Under a drone's left wing hangs a boom with two lift rotors. This part inside it takes the loads. Datum: root leading edge; x outboard, y aft, z up, mm.

- Boom posts, 9 across, from below at x 293: y 72, top z 0; y 202, top z 5.5. Thumb screws from above, M6 x 35 and M5 x 20: 11 mm collars, 12 of thread to engage.
- One rotor alone: 200 N up at one post, 145 N pull at the other.
- Joiner sleeve, 21 across, at y 92, to x 303; z 6.6 at x 293, falling 0.8° outboard: 330 N vertically.
- Spar: 3 mm web at y 109, 8 x 1.5 strips.
- Skins 1 mm, 29 apart at y 95, not to be drawn together.
- Three 2 x 6 stringers under the top skin; 4 mm nose rod.
- Connector facing down at y 142: flange 53 x 12.5 at z 4.7, screws 47 apart, 56 x 14 plinth.
- 150 a year.

Posts, sleeve, spar and connector meet here in different directions, inside a curved skin. Sintered PA12 joins them in one piece without tools.

The body is an I-section 36 mm wide, with a 3 mm web and 1.4 mm flanges bonded to the skins. The nose is only a web.

Two 13 mm bosses pass through both skins and stand slightly proud on top, so the screws' collars press on nylon and cannot draw the skins together. At 145 N the collar presses with about 2 MPa. Their seats, at z 22.6 and 12.8, give just over 12 mm of thread.

The front post's hole is a close fit and locates the boom. The rear one is 1 mm longer fore and aft, so it only aims the boom and spacing errors do not jam it.

A cradle reaches 40 mm inboard along the sleeve and ties it to the spar web, which spreads the 330 N. The connector has a recess with a window behind it, left open above for soldering before the top skin goes on.

The part in build123d (millimetres):

```python
"""Left boom rib."""

import math
from bisect import bisect
from functools import cache
from typing import NamedTuple
from build123d import *

BOND = 0.1  # glue line
SKIN_BOND = 0.15  # glue line under a formed skin
CROWN_BED = 0.13  # per cent of the chord: the glue lies thicker under the wing's deep-drawn crown
SINTER_PLAY = 0.25  # on the diameter of a post's hole; the plinth's pocket has twice this on each side
WING_SKIN = 1
TAIL_SKIN = 0.7
PLY = 3  # bulkheads, floors and spar webs
RIB = 2
CLEAR = {2: 2.2, 2.2: 2.5, 2.9: 3.2, 3: 3.4, 4: 4.5, 5: 5.5, 6: 6.6}  # clearance hole for each screw
PILOT = {2.2: 1.7, 2.9: 2.3}  # holes for thread-forming screws
FOIL_STATIONS = (0, 1.25, 5, 10, 20, 30, 40, 50, 60, 70, 80, 90, 100)  # per cent of the chord
EDGE = 0.7  # half the trailing edge's thickness


class Panel(NamedTuple):
    """A tapered flying surface: x from its root, y from the root's leading edge, z from its chord plane."""

    length: float
    root_chord: float
    end_chord: float
    sweep: float  # the leading edge's set-back at the end
    upper: tuple  # ordinates, per cent of the chord
    lower: tuple
    skin: float
    flap: float  # the control surface runs from here to the end
    hinge: float  # share of the chord
    throw: float  # degrees each way
    horn: float  # along the hinge, from the control surface's inner end
    reach: float  # from the hinge forward to the servo's axis
    tip: tuple  # rows: x, leading edge, chord, rise, roll


WING = Panel(
    1023, 268, 183, 58,
    (0, 2.2, 4.6, 6.5, 8.5, 9.3, 9.3, 8.6, 7.3, 5.55, 3.7, 1.85, 0),
    (0, 1.5, 2.6, 3.2, 3.4, 3.2, 2.82, 2.35, 1.88, 1.41, 0.94, 0.47, 0),
    WING_SKIN, 520, 0.76, 20, 100, 50,
    ((1050, 62, 178, 1, 4), (1076, 73, 167, 6, 11), (1099, 94, 145, 13, 22), (1117, 123, 116, 22, 31), (1131, 161, 78, 32, 38), (1139, 199, 40, 39, 42), (1143, 228, 11, 43, 44)),
)
TAIL_FOIL = (0, 1.6, 3.0, 3.9, 4.8, 5.0, 4.8, 4.3, 3.55, 2.7, 1.8, 0.9, 0)
TAIL = Panel(
    279, 200, 126, 92, TAIL_FOIL, TAIL_FOIL, TAIL_SKIN, 21, 0.71, 25, 37, 73,
    ((299, 99, 120, 0, 0), (315, 113, 107, 0, 0), (327, 137, 83, 0, 0), (334, 172, 48, 0, 0), (337, 208, 12, 0, 0)),
)
DIHEDRAL = 0.8
WING_IN_ROOT = Rot(0, -DIHEDRAL, 0)
JOINERS = ((92, 10.7, 20, 300), (178, 6.9, 12, 20))  # y, z, diameter, reach into the wing
CRADLE_L, CRADLE_H = 40, 14  # root and boom rib reach along the main sleeve, and tie it to the spar web
SLEEVE_WALL = 0.5
ROOT_RIB = 15
TIP_SPIGOT = 12
SPAR_Y, CAP_W, CAP_T = 109, 8, 1.5
SPAR_X = (3, WING.length - TIP_SPIGOT - 1)  # web and caps are let into the root rib
CAP_BED = {1: (0.6, SKIN_BOND), -1: (SKIN_BOND, SKIN_BOND)}  # glue over the upper and the lower cap, at root and tip
SPAR_LAP_Z = 6  # ribs and web are halved into each other at this height
WING_RIBS = (100, WING.flap - 2, 780)
STRINGER_H, STRINGER_BED, STRINGER_START = 6, {1: 0.19, -1: SKIN_BOND}, ROOT_RIB + 0.5
NOSE_ROD_D = {WING: 4, TAIL: 3}  # lies in the leading edge's seam, and aligns both skins
DSUB_FLANGE = (53, 12.5, 1)
DSUB_SCREWS = 47
DSUB_BODY = (41, 10.5, 4.5)
DSUB_MATED = 6.4
DSUB_BOSS = 7
BOOM_X, BOOM_RIB_W, BOOM_RIB_WEB, BOOM_RIB_FLANGE = 293, 36, 3, 1.4  # on the wing; the rib is as wide as the boom where it lies against the wing
STRINGERS = {
    "Long": (WING_RIBS[2] + RIB, ((0.59, 1),)),
    "Short": (WING_RIBS[1] + RIB / 2, ((0.18, 1), (0.72, 1))),
    "Root": (BOOM_X - BOOM_RIB_W / 2 - 0.5, ((0.18, -1), (0.62, -1))),
}
BOOM_SCREWS = ((72, 22.6, 0, 6, 35), (202, 12.8, 5.5, 5, 20))  # on the wing: y, seat, top of the post, thread, length; neither screw fits the other's place
BOOM_BOSS_D = 13
BOOM_POST_D = 9
BOOM_PLUG, PLINTH = Location(Plane((BOOM_X, 142, 1.5), (0, 1, 0), (0, 0, -1))), (56, 14)  # the plug stands on a plinth, which enters the wing


def spot(place, x=0, y=0, z=0):
    """A point given in a place's own frame, as the frame round it sees it."""
    return (place * Pos(x, y, z)).position


def way(place, x=0, y=0, z=0):
    return spot(place, x, y, z) - place.position


def about(size, middle=0):
    return middle - size / 2, middle + size / 2


def grown(spans, by):
    return [(low - by, high + by) for low, high in spans]


ALONG_X = Rot(0, 90, 0)


def block(xs, ys, zs, at=Location(), r=0, mode=Mode.ADD):
    """A rectangle, with corners of radius r, extruded between two heights."""
    with BuildSketch(Plane(at).offset(zs[0])) as outline:
        with Locations((sum(xs) / 2, sum(ys) / 2)):
            if r:
                RectangleRounded(xs[1] - xs[0], ys[1] - ys[0], r)
            else:
                Rectangle(xs[1] - xs[0], ys[1] - ys[0])
    extrude(outline.sketch, amount=zs[1] - zs[0], mode=mode)


def post(d, zs, *places, mode=Mode.ADD):
    """A round boss between two heights, at each place."""
    add([Solid.make_cylinder(d / 2, zs[1] - zs[0], Plane(p).offset(zs[0])) for p in places or [Location()]], mode=mode)


def through(knots, rows, t):
    """The row at t on smooth curves through the given rows."""

    def slope(i, j):
        a, b = max(i - 1, 0), min(i, len(knots) - 2)
        ha, hb = knots[a + 1] - knots[a], knots[b + 1] - knots[b]
        before, after = (rows[a + 1][j] - rows[a][j]) / ha, (rows[b + 1][j] - rows[b][j]) / hb
        return (before * hb + after * ha) / (ha + hb) if before and after else 0

    k = min(max(bisect(knots, t) - 1, 0), len(knots) - 2)
    h = knots[k + 1] - knots[k]
    s = (t - knots[k]) / h
    return [
        (1 + 2 * s) * (1 - s) ** 2 * a + s * (1 - s) ** 2 * h * slope(k, j) + s * s * (3 - 2 * s) * b + s * s * (s - 1) * h * slope(k + 1, j)
        for j, (a, b) in enumerate(zip(rows[k], rows[k + 1]))
    ]


FOIL_STEPS = 16


def planform(panel, x):
    """Leading edge and chord at x."""
    share = x / panel.length
    return panel.sweep * share, panel.root_chord + (panel.end_chord - panel.root_chord) * share


def ordinate(panel, chord, share, side):
    table = panel.upper if side > 0 else panel.lower
    per_cent = through([math.sqrt(s / 100) for s in FOIL_STATIONS], [(v,) for v in table], math.sqrt(share))[0]
    return side * (per_cent * chord / 100 + EDGE * share)


def surface(panel, x, y, side):
    """The point of the upper (1) or lower (-1) surface at x, y."""
    lead, chord = planform(panel, x)
    return Vector(x, y, ordinate(panel, chord, (y - lead) / chord, side))


def at_share(panel, x, share, side=1):
    lead, chord = planform(panel, x)
    return surface(panel, x, lead + chord * share, side)


def foil_side(panel, lead, chord, side, inset=0.0, stop=1.0, fat=1.0):
    """One side of a section in the plane x = 0, from the leading edge to the share stop of the chord."""
    point = lambda u: Vector(0, lead + chord * u * u, fat * ordinate(panel, chord, u * u, side))
    points = [Vector(0, lead + inset, 0)]
    for k in range(1, FOIL_STEPS + 1):
        u = math.sqrt(stop) * k / FOIL_STEPS
        along = (point(u) - point(u - 0.001)).normalized()
        y, z = point(u).Y + side * inset * along.Z, point(u).Z - side * inset * along.Y
        if u < 0.2 and inset > 0:  # a thick wall leaves a small round nose inside
            y, z = max(y, lead + inset + 0.3 * chord * u * u), side * max(side * z, 0.3 * side * point(u).Z)
        points.append(Vector(0, y, z))
    ends = [Vector(0, 0, points[1].Z), points[-1] * 1.5 - points[-2] * 2 + points[-3] * 0.5]
    return Edge.make_spline(points, ends, parameters=list(range(FOIL_STEPS + 1)), scale=False)


def foil(panel, lead, chord, inset=0.0, stop=1.0, fat=1.0):
    upper, lower = (foil_side(panel, lead, chord, side, inset, stop, fat) for side in (1, -1))
    return Wire([upper, Edge.make_line(upper @ 1, lower @ 1), lower])


def inner_foil(panel, x, stop, wall=0.0):
    """The section that is bonded into the skins at x."""
    bedded = tuple(v - CROWN_BED * (v / max(WING.upper)) ** 4 for v in panel.upper)
    return foil(panel._replace(upper=bedded) if panel is WING else panel, *planform(panel, x), panel.skin + SKIN_BOND + wall, stop)


@cache
def room(panel, x0, x1, wall=0.0, stop=0.9):
    """The space inside a panel's skins, or inside a wall that lines them."""
    return Solid.make_loft([Pos(x, 0, 0) * inner_foil(panel, x, stop, wall) for x in (x0, x1)])


@cache
def cap_line(side):
    """The ends of a spar cap's outer face: the straight line that lies closest under the skin."""
    shares = [k / 10 for k in range(11)]
    heights = [min(side * surface(WING, SPAR_X[0] + (SPAR_X[1] - SPAR_X[0]) * s, y, side).Z for y in about(CAP_W, SPAR_Y)) for s in shares]
    proud = max(heights[0] + (heights[-1] - heights[0]) * s - h for s, h in zip(shares, heights))
    return [Vector(x, SPAR_Y, side * (h - proud - WING.skin - bed)) for x, h, bed in zip(SPAR_X, (heights[0], heights[-1]), CAP_BED[side])]


def stringer_place(share, side):
    """At a stringer's root end, on the edge that is bonded to the skin: x along it, y into the wing."""
    start, end = (at_share(WING, x, share, side) for x in (STRINGER_START, WING.length))
    inward = (at_share(WING, STRINGER_START, share + 0.001, side) - start).cross(end - start) * side
    return Location(Plane(start, end - start, (end - start).cross(inward))) * Pos(0, WING_SKIN + STRINGER_BED[side], 0)


def stringer_places(*names):
    return [stringer_place(*line) for name in names for line in STRINGERS[name][1]]


@cache
def nose_rod_centre(panel, x):
    """Where the rod in the leading edge touches both skins."""
    reach = panel.skin + SKIN_BOND + NOSE_ROD_D[panel] / 2
    sides = [foil_side(panel, *planform(panel, x), side) for side in (1, -1)]
    centre = Vector(0, planform(panel, x)[0] + 2 * reach, 0)
    for _ in range(60):
        upper, lower = (side.distance_to(centre) - reach for side in sides)
        centre += Vector(0, -(upper + lower) / 2, (upper - lower) / 2)
    return centre + Vector(x, 0, 0)


def joiner_place(index):
    y, z, *_ = JOINERS[index]
    return Pos(0, y, z) * ALONG_X


def sleeve_d(index):
    return JOINERS[index][2] + 2 * SLEEVE_WALL


SOCKET_SIDE = Pos(0, 0, -DSUB_MATED / 2)


def dsub_screws(place):
    return [place * Pos(x, 0, 0) for x in about(DSUB_SCREWS)]


def dsub_seat(place):
    """The recess, window and screw holes for a D-sub connector."""
    with BuildPart() as seat:
        block(about(DSUB_FLANGE[0] + 0.8), about(DSUB_FLANGE[1] + 0.8), (-DSUB_FLANGE[2], 8), at=place, r=1)
        block(about(DSUB_BODY[0] + 0.6), about(DSUB_BODY[1] + 0.6), (-12, 0), at=place, r=1)
        post(PILOT[2.9], (-DSUB_BOSS - 1, 0), *dsub_screws(place))
    return seat.part


def sleeve_cradle(xs):
    """Fills the gap between the main sleeve and the spar web; its spans in the root's frame."""
    y, z, *_ = JOINERS[0]
    return xs, (y + sleeve_d(0) / 2 - 2, SPAR_Y - PLY / 2 - BOND), about(CRADLE_H, z)


def spar_notches(x):
    """A rib's cut-outs for the web and both caps, as y and z."""
    share = (x - SPAR_X[0]) / (SPAR_X[1] - SPAR_X[0])
    with BuildSketch() as notches:
        with Locations((SPAR_Y, SPAR_LAP_Z + BOND)):
            Rectangle(PLY + 2 * BOND, 30, align=(Align.CENTER, Align.MAX))
        for side in (1, -1):
            start, end = cap_line(side)
            with Locations((SPAR_Y, start.Z + (end.Z - start.Z) * share + side * (3 - CAP_T - SKIN_BOND))):
                Rectangle(CAP_W + 0.4, 6)
    return notches.sketch


def rib_notches(panel, x):
    """A rib's cut-outs for the nose rod, the spar and the stringers that pass it, as y and z."""
    with BuildSketch() as notches:
        with Locations((nose_rod_centre(panel, x).Y + NOSE_ROD_D[panel] / 2 + 0.6, 0)):
            Rectangle(20, 30, align=(Align.MAX, Align.CENTER))
        if panel is WING:
            add(spar_notches(x))
            for place in stringer_places(*(name for name, (end, _) in STRINGERS.items() if end > x)):
                inward = way(place, y=1)
                with Locations(tuple(spot(place, (x - STRINGER_START) / way(place, x=1).X))[1:]):
                    Rectangle(2 * (STRINGER_H + BOND), RIB + 0.5, rotation=math.degrees(math.atan2(inward.Z, inward.Y)))
    return notches.sketch


@cache
def make_left_boom_rib():
    """The hard point for the boom and the main sleeve's end: an I-section, with cross walls at the screws and cheeks on the spar."""
    xs, socket = about(BOOM_RIB_W, BOOM_X), BOOM_PLUG * SOCKET_SIDE
    flanks = [(xs[0] - 1, BOOM_X - BOOM_RIB_WEB / 2), (BOOM_X + BOOM_RIB_WEB / 2, xs[1] + 1)]
    screws, sleeve_at = [Pos(BOOM_X, y, 0) for y, *_ in BOOM_SCREWS], WING_IN_ROOT.inverse() * joiner_place(0)
    plinth = [about(size) for size in PLINTH]
    with BuildPart() as rib:
        add(room(WING, *xs, stop=0.84))
        with BuildPart(mode=Mode.SUBTRACT):
            add([room(WING, *flank, BOOM_RIB_FLANGE, 0.83) for flank in flanks])
            with BuildPart(mode=Mode.SUBTRACT):
                post(BOOM_BOSS_D + 1, about(60), *screws)
                for place in screws:
                    block(about(50), about(BOOM_RIB_WEB), about(60), at=place)
                post(sleeve_d(0) + 3, about(50, BOOM_X), sleeve_at)
                block(about(50, BOOM_X), (SPAR_Y - 9, SPAR_Y + 5.5), about(60))
                block(*grown(plinth, 2), (-4, 20), at=socket, r=3)
                block(about(BOOM_RIB_WEB, BOOM_X + 9.5), about(PLINTH[0] + 4, BOOM_PLUG.position.Y), about(60))  # the web steps aside here
                post(8, (-20, 0), *dsub_screws(socket))
        block(*sleeve_cradle((xs[0] - CRADLE_L, xs[0] + 1)), at=WING_IN_ROOT.inverse())
        for (y, seat, *_), place in zip(BOOM_SCREWS, screws):
            post(BOOM_BOSS_D, (surface(WING, BOOM_X, y, -1).Z + 0.4, seat), place)  # these locate both skins
        with BuildPart(mode=Mode.SUBTRACT):
            extrude(Plane.YZ.offset(BOOM_X) * rib_notches(WING, BOOM_X), amount=BOOM_RIB_W / 2 + 1, both=True)
            for place in stringer_places("Long", "Short"):
                block((0, xs[1]), (-3, STRINGER_H + 0.2), about(RIB + 0.3), at=place)
            for flank in flanks:
                block(flank, about(PLY + 2 * BOND, SPAR_Y), about(60))
                block(flank, (0, BOOM_SCREWS[0][0] - 11), about(60))  # the nose is only a web
            block((xs[0] - 1, BOOM_X + 8), about(37, BOOM_PLUG.position.Y), (8, 30))  # open to the iron until the upper skin goes on
            with BuildSketch(Plane.YZ.offset(BOOM_X)):
                with Locations((42, 3.5), (181, 4.5)):
                    RectangleRounded(15, 10, 4)
            extrude(amount=BOOM_RIB_WEB, both=True)
        with BuildPart(mode=Mode.SUBTRACT):
            post(sleeve_d(0) + 2 * BOND, (xs[0] - CRADLE_L - 1, xs[1] + 1), sleeve_at)
            add(dsub_seat(socket))
            block(*grown(plinth, 2 * SINTER_PLAY), (0, 20), at=socket, r=2)
            for (_, _, top, d, _), place, play in zip(BOOM_SCREWS, screws, (0.1, 1)):  # the front post locates the boom, the rear one aims it
                post(CLEAR[d], (top, 30), place)
                with BuildSketch(Plane(place).offset(top + 0.5)):
                    SlotCenterToCenter(play, BOOM_POST_D + SINTER_PLAY, rotation=90)
                extrude(amount=-20)
    return rib.part


result = make_left_boom_rib()
```
